Each large servo motor of a palletizing robot carries its position encoder on the back, and the encoder needs a cover.

Datum: the motor's back face and its axis.
- The back face is an octagon, 174 mm across its flats, with rounded corners. The cover should stay within it.
- The encoder's base is 127 mm in diameter and 5 high; its middle is 64 in diameter and 28 high.
- Four posts, 10 mm in diameter, end 62 mm above the back face. They have M4 threads and stand on a 105.6 mm circle, 45° off the motor's sides.
- It must keep off dust and knocks from passing hands and tools, and must not feed a fire.
- Up to 40 °C in the hall; the motor behind it runs warm.
- Customers take it off to change the encoder.
- 1,200 a year, all alike.

At 1,200 a year a simple two-plate mould pays for itself, and a moulded cup needs no further work. I choose flame-retardant PC-ABS: it is tough against knocks and stands the motor's warmth.

The cup is 172 mm across at its mouth, 1 mm inside the motor's flats, and 65 high. With a 3 mm wall throughout, its roof lies right on the four posts, so the screws press it straight onto them and don't bend it.

The sides lean in by 6 %, about 3.4°, which lets the cup slide off its core. A 22 mm radius outside, with 19 inside, keeps the wall nearly even round the edge and sheds knocks. The flat of the roof inside still reaches 61 mm from the axis, just beyond the posts.

The four 4.5 mm holes lie in the roof, along the mould's opening, so the tool needs no slides.

CAD program (build123d, mm):

```python
"""Motor cap."""

import math
from typing import NamedTuple
from build123d import *

PITCH = {3: 0.5, 4: 0.7, 5: 0.8, 6: 1, 8: 1.25, 10: 1.5, 12: 1.75, 16: 2, 20: 2.5}
TAP_DRILL = {3: 2.5, 4: 3.3, 5: 4.2, 6: 5, 8: 6.8, 10: 8.5, 12: 10.2, 16: 14, 20: 17.5}
CLEAR = {3: 3.4, 4: 4.5, 5: 5.5, 6: 6.6, 8: 9, 10: 11, 12: 13.5, 16: 17.5, 20: 22}
HEAD = {3: 5.5, 4: 7, 5: 8.5, 6: 10, 8: 13, 10: 16, 12: 18, 16: 24, 20: 30}


class Motor(NamedTuple):
    """A flange servo motor: z = 0 is the flange face, the shaft points up, the sockets stand on the -x side."""
    size: float
    pilot: float
    circle: float
    screw: int
    tap: float  # depth of the threads that take the flange's screws
    flange: float
    shaft: tuple  # diameter, length
    key: tuple  # width, height above the shaft
    end_screw: int
    body: float
    cap: float
    stator: tuple  # outside, bore, top, length of the stack
    front_bearing: tuple  # bore, outside, width, z
    rear_bearing: tuple
    brake: tuple  # diameter, z, length
    sockets: float  # z of the mouths


BIG = Motor(176, 114.3, 200, 12, 20, 18, (35, 79), (10, 3), 10, 275, 65, (156, 102, -56, 130), (40, 80, 18, -30), (30, 62, 16, -223), (136, -268, 40), -215)
CAP_WALL = 3


def up(z):
    return Pos(0, 0, z)


def ring(count, circle, *_, start=None):
    """The spots of a bolt circle; they straddle the x axis unless start is given."""
    start = 180 / count if start is None else start
    return [polar(circle / 2, start + 360 * k / count) for k in range(count)]


def polar(radius, angle):
    return radius * math.cos(math.radians(angle)), radius * math.sin(math.radians(angle))


def spread(at, spots):
    return [at * Pos(*spot) for spot in spots]


def polygon(corners, at=Location()):
    """A sketch through (x, y) or (x, y, radius) corners."""
    with BuildSketch() as sketch:
        Polygon(*[corner[:2] for corner in corners], align=None)
        for x, y, *radius in corners:
            if radius:
                fillet(sketch.vertices().sort_by_distance((x, y, 0))[0], radius[0])
    return at * sketch.sketch


def turn(outline, at=Location(), mode=Mode.ADD):
    """Revolves an outline of (radius, z) corners."""
    revolve(polygon(outline, at * Rot(90, 0, 0)), Axis.Z.located(at), mode=mode)


class Holes(NamedTuple):
    """Like holes: z points out of the face that they enter."""
    at: Location
    spots: list
    d: float
    depth: float
    kind: str = "plain"  # plain, tapped or reamed
    through: bool = False
    counterbore: tuple = ()  # diameter, depth
    countersink: float = 0

    @property
    def drilled(self):
        """Diameter and full depth of the drill."""
        if self.kind == "tapped":
            return TAP_DRILL[self.d], self.depth + 3 * PITCH[self.d]
        return (self.d - (0.2 if self.d <= 13 else 0.5), self.depth + 0.5) if self.kind == "reamed" else (self.d, self.depth)


def passing(at, spots, size, depth, sunk=0, washer=0):
    return Holes(at, spots, CLEAR[size], depth, through=True, counterbore=((washer or HEAD[size]) + 2, sunk) if sunk else ())


def drill(patterns):
    for holes in patterns:
        r, (core, deep) = holes.d / 2, holes.drilled
        outline = [(0, 0), (r, 0)]
        if holes.counterbore:
            outline = [(0, 0), (holes.counterbore[0] / 2, 0), (holes.counterbore[0] / 2, -holes.counterbore[1]), (r, -holes.counterbore[1])]
        if holes.countersink:
            outline = [(0, 0), (holes.countersink / 2, 0), (r, r - holes.countersink / 2)]
        outline.append((r, -holes.depth))
        if not holes.through and core < holes.d:
            outline += [(core / 2, -holes.depth), (core / 2, -deep)]
        outline.append((0, -holes.depth if holes.through else -deep - 0.3 * core))
        with BuildPart() as tool:
            turn(outline)
        add([at * tool.part.solid() for at in spread(holes.at, holes.spots)], mode=Mode.SUBTRACT)


def cap_spots(motor):
    return ring(4, motor.size * 0.6)


def cap_shape(motor, wall):
    r, top = motor.size / 2 - 2 - wall, motor.cap - wall
    with BuildPart() as part:
        turn([(0, 0), (r, 0), (r - top * 0.06, top, motor.size / 8 - wall), (0, top)])
    return part.part


motor = BIG

with BuildPart() as part:
    add(cap_shape(motor, 0))
    add(cap_shape(motor, CAP_WALL), mode=Mode.SUBTRACT)
    drill([passing(up(motor.cap), cap_spots(motor), 4, CAP_WALL)])

result = part.part
```
